Background: beneath the motor of a spraying drone hangs a bar with two nozzles. This part joins the bar to the motor's clamp, 1,200 times a year.

- The clamp's flat underside has four M3 threads, 30 mm apart along the arm and 10 mm across it. They sit in two jaws, which move up to 1.5 mm each towards the middle when the clamp is tightened on its tube.
- The bar's top lies 107 mm lower, on the same upright axis. It fits round a 22 mm post.
- The bar turns on an M6 shoulder screw from beneath. The 10 mm shoulder must also hold the bar's 3.5 mm floor and 3.6 mm of washer and springs.
- Two pegs on the bar, 5.5 mm wide and 2.5 mm high, stand 7 mm from the axis, one on each side, in line with the arm when the bar lies square across it. From there they must stop it 30 degrees to each side.
- A knock of 100 N at a nozzle seat, 178 mm out and 37 mm below the bar's top.
- Pesticide and daily washing.

A round part with a flange is lathe work, and anodised 6061 keeps it light. The tube is 22 mm outside and bored to 19 mm. The knock twists it with 17.8 N m, or 19 MPa, and bends it at the flange with 14 N m, or 30 MPa, so a 1.5 mm wall is ample.

The flange is 40 mm wide and 4 mm thick. Round holes would tie the clamp's jaws together and stop them closing on the tube. The four holes are therefore slots, 3.4 mm wide, that let each screw move 1.5 mm inward.

The lowest 18 mm stay solid for the M6 thread. A slot across the end is 2.9 mm deep: what the 10 mm shoulder leaves after bar, washer and springs. The shoulder seats on its floor. A width of 12.5 mm stops the pegs at 30 degrees, since 5.5 + 2 x 7 x sin 30° = 12.5. The slot runs along the arm, as the pegs do.

Pesticide and wash water run in through the gap between the clamp's jaws, and the M6 screw closes the bottom. Without a drain, the 89 mm deep bore would keep up to 25 ml. A 4 mm hole therefore goes through one side of the tube, centred 19 mm above the lower end. It is drilled on to the middle and cuts 1 mm into the bore's floor, so that the floor drains too; less than 0.1 ml stays in the thread above the screw. The hole opens across the arm, clear of the tee that feeds the nozzles. At its edge the knock's twist gives about 4 x 19 = 76 MPa, far below the 240 MPa at which 6061-T6 yields.

The part in FreeCAD (millimetres):

```python
"""Drop post."""

import math
import FreeCAD as App
import Part
from FreeCAD import Vector

CLEAR = {3: 3.4, 4: 4.5, 6: 6.6}  # clearance holes
SLIT = 3
JAW_TRAVEL = SLIT / 2
KEEL_Y = 5
POST_PITCH = 30
FRICTION_WASHER = (8.4, 16, 1.6)
FRICTION_SPRING = (8.2, 16, 0.9, 1)
FRICTION_STACK = FRICTION_WASHER[2] + 2 * FRICTION_SPRING[3]
POST_D = 22
POST_L = 107
POST_FLANGE_D = 40
POST_FLANGE_T = 4
BAR_SWIVEL = 30
BAR_PIN_L = 10
PEG_D = 5.5
PEG_R = 7
BAR_FLOOR = 3.5


def pad(xs, ys, zs):
    """An upright pad or pocket between the given limits."""
    return Part.makeBox(xs[1] - xs[0], ys[1] - ys[0], zs[1] - zs[0], Vector(xs[0], ys[0], zs[0]))


def about(width, middle=0):
    return middle - width / 2, middle + width / 2


def half_section(*steps):
    """The section of a round piece, from (diameter, z) corners."""
    points = [Vector(d / 2, 0, z) for d, z in steps]
    return Part.Face(Part.makePolygon(points + points[:1]))


POST_SCREWS = [(x, y) for x in about(POST_PITCH) for y in about(2 * KEEL_Y)]


def jaw_slots(spots):
    """For screws into the pod clamp's two jaws, which move towards the slit as it closes"""
    r = CLEAR[3] / 2
    slots = []
    for x, y in spots:
        low, high = about(JAW_TRAVEL * 2 / 2, y - math.copysign(JAW_TRAVEL / 2, y))
        a, b = Vector(x + r, low, 0), Vector(x + r, high, 0)
        c, d = Vector(x - r, high, 0), Vector(x - r, low, 0)
        slots.append(Part.Face(Part.Wire([
            Part.LineSegment(a, b).toShape(),
            Part.Arc(b, Vector(x, high + r, 0), c).toShape(),
            Part.LineSegment(c, d).toShape(),
            Part.Arc(d, Vector(x, low - r, 0), a).toShape(),
        ])))
    return slots


POST_BORE, POST_FLOOR = 19, 18
DRAIN_D, DRAIN_UP = 4, POST_FLOOR + 1  # its middle over the lower end: it cuts into the bore's floor
POST_SLOT_W, POST_SLOT_DEPTH = PEG_D + 2 * PEG_R * math.sin(math.radians(BAR_SWIVEL)), BAR_PIN_L - FRICTION_STACK - BAR_FLOOR


def post_outside(length):
    return (POST_D - 1, -length), (POST_D, 0.5 - length), (POST_D, -POST_FLANGE_T), (POST_FLANGE_D, -POST_FLANGE_T)


def post_body(length):
    """The bar's shoulder screw seats on the floor of the slot."""
    section = half_section(*post_outside(length), (POST_FLANGE_D, 0), (POST_BORE, 0), (POST_BORE, POST_FLOOR - length), (6, POST_FLOOR - length), (6, -length))  # M6 beneath
    post = section.revolve(Vector(0, 0, 0), Vector(0, 0, 1), 360)
    return post.cut(pad(about(2 * POST_D), about(POST_SLOT_W), (-length, POST_SLOT_DEPTH - length)))


post = post_body(POST_L)
for slot in jaw_slots(POST_SCREWS):
    post = post.cut(slot.extrude(Vector(0, 0, -POST_FLANGE_T)))
post = post.cut(Part.makeCylinder(DRAIN_D / 2, POST_D, Vector(0, 0, DRAIN_UP - POST_L), Vector(0, 1, 0)))  # the drain, from one side to the middle

result = post
Part.show(result)
```
